Under the port wing, a round opening of 72 mm lets a mechanic change the aileron's servo. Please design its cover, 24 a year.

Take the servo's shaft as datum, with x outboard and y aft. The shaft lies along x, so count x from the middle of the 3 mm rib that carries the servo. The opening's middle is at x = 38, y = 10. Two M4 nuts are bonded inside the skin at x = 12, y = -26 and x = 64, y = 46. Their necks pass through the skin and stand about 0.65 mm proud of it. The skin is slightly curved and rises about 3 mm from 30 mm ahead of the shaft to 40 mm behind it.

The servo's arm, 3 thick and 8 wide, is at x = 14. It comes out through the cover, about 21 mm below the shaft, and swings 20° either way from a neutral that leans 5°. The cover lies in the airstream, in rain and dust, and carries no other load.

The cover has to lie close to a curved skin and let a moving arm through. I print it in PA12, 1.2 mm thick, with its inner face lofted to the wing's own curve. A forming tool for so small a part wouldn't pay at 24 a year.

An 80 mm disc overlaps the opening by 4 mm all round. A 14 mm wide strip across it forms an ear at each nut. The cover rests on the nuts' necks and not on the skin, so tightening the M4 screws doesn't squeeze the thin skin.

The arm's slot is 34 × 7 mm. At its furthest the arm's edge reaches nearly 15 mm from the shaft's line, at the cover's outer face, and the slot's end is at 17 mm. Sideways it has 2 mm on each face. Some rain can enter there, which is the price of a plain slot. Rain and dust can also enter by the gap of about 0.65 mm that the necks leave between cover and skin.

The model, in CadQuery:

```python
"""Port aileron cover, where it lies in the wing panel: x outboard, y aft, z up from the chord plane.

The brief's datum, on the servo's shaft, is at x = 1272, y = 323.1, z = 11.
"""

import math
import cadquery as cq

CLEAR = {3: 3.4, 4: 4.5, 5: 5.5, 6: 6.6, 8: 9}
WING_TE = 518
SKIN = 1
BREAK_X = 900
PANEL_LENGTH = 1900
APEX_Y, APEX_ROUND, CENTRE_SWEEP, TIP_LE = -356, 130, 0.308, 210
LOWER = (0.085, 0.03)
FLAP_CHORD = 85
LINK = 110
ARM_X = 14
ARM_SLOT = (7, 34)
SERVO_WELL, SERVO_WELL_AT, COVER_SCREWS, COVER_GAP, COVER_WALL = 72, (38, 10), ((12, -26), (64, 46)), 0.4, 1.2  # from the servo's shaft
AILERON_X = 1272
AILERON_SERVO_RISE = 4
AILERON_Y = WING_TE - FLAP_CHORD


def depth(le, te, foil, y):
    """Height of the mould line over the chord plane at y."""
    chord = te - le - SKIN
    s = min(max((y - le - SKIN) / chord, 0), 1)
    return chord * math.sqrt(s) * (1 - s) * (foil[0] * (1 - s) + foil[1] * s) + 0.1 * s


def foil_points(le, te, foil, out):
    """One side from nose to tail, out outside the mould line."""

    def spot(u):
        y = le + SKIN + u * u * (te - le - SKIN)
        return cq.Vector(y, depth(le, te, foil, y))

    points = [(le + SKIN - out, 0)]
    for k in range(1, 20):
        way = (spot(k / 20 + 1e-4) - spot(k / 20 - 1e-4)).normalized()
        point = spot(k / 20) + cq.Vector(-way.y, way.x) * out
        points.append((point.x, point.y))
    return points + [(spot(1).x, spot(1).y + out)]


def under(points):
    return [(y, -z) for y, z in points]


def centre_le(x):
    return APEX_Y + CENTRE_SWEEP * math.hypot(x, APEX_ROUND)


def panel_le(x):
    return centre_le(BREAK_X) + (TIP_LE - centre_le(BREAK_X)) * x / PANEL_LENGTH


def section(x, outside, inside):
    """The lower skin's outline at x, between two offsets from the mould line."""
    outer = under(foil_points(panel_le(x), WING_TE, LOWER, outside))
    inner = under(foil_points(panel_le(x), WING_TE, LOWER, inside))[::-1]
    steps = list(range(len(outer)))
    return (
        cq.Workplane("YZ", origin=(x, 0, 0))
        .spline(outer, parameters=steps)
        .lineTo(*inner[0])
        .spline(inner[1:], parameters=steps, includeCurrent=True)
        .close()
        .val()
    )


def cover_screws(x, y, out=SKIN):
    """Planes on the lower skin round the servo at (x, y), z pointing out of it."""

    def low(x, y):
        return cq.Vector(x, y, -depth(panel_le(x), WING_TE, LOWER, y))

    planes = []
    for a, b in COVER_SCREWS:
        px, py = x + a, y + b
        normal = (low(px, py + 1) - low(px, py - 1)).cross(low(px + 1, py) - low(px - 1, py)).normalized()
        planes.append(cq.Plane(origin=low(px, py) + normal * out, normal=normal))
    return planes


def servo_y(rise):
    return -math.sqrt(LINK**2 - rise**2)


def make_servo_cover(x, y):
    faces = (SKIN + COVER_GAP + COVER_WALL, SKIN + COVER_GAP)
    skin = cq.Solid.makeLoft([section(x - 10, *faces), section(x + 90, *faces)], True)

    (ax, ay), (bx, by) = COVER_SCREWS
    outline = (
        cq.Workplane("XY")
        .moveTo(x + SERVO_WELL_AT[0], y + SERVO_WELL_AT[1])
        .circle(SERVO_WELL / 2 + 4)
        .extrude(-40)
        .moveTo(x + (ax + bx) / 2, y + (ay + by) / 2)
        .slot2D(math.hypot(bx - ax, by - ay) + 14, 14, math.degrees(math.atan2(by - ay, bx - ax)))
        .extrude(-40)
    )
    arm_slot = (
        cq.Workplane("XY")
        .moveTo(x + ARM_X, y)
        .slot2D(ARM_SLOT[1], ARM_SLOT[0], 90)
        .extrude(-40)
    )
    cover = cq.Workplane(obj=skin).intersect(outline).cut(arm_slot)

    for plane in cover_screws(x, y):
        cover = cover.cut(cq.Workplane(plane).workplane(offset=-1).circle(CLEAR[4] / 2).extrude(5))
    return cover


result = make_servo_cover(AILERON_X, AILERON_Y + servo_y(AILERON_SERVO_RISE))
```
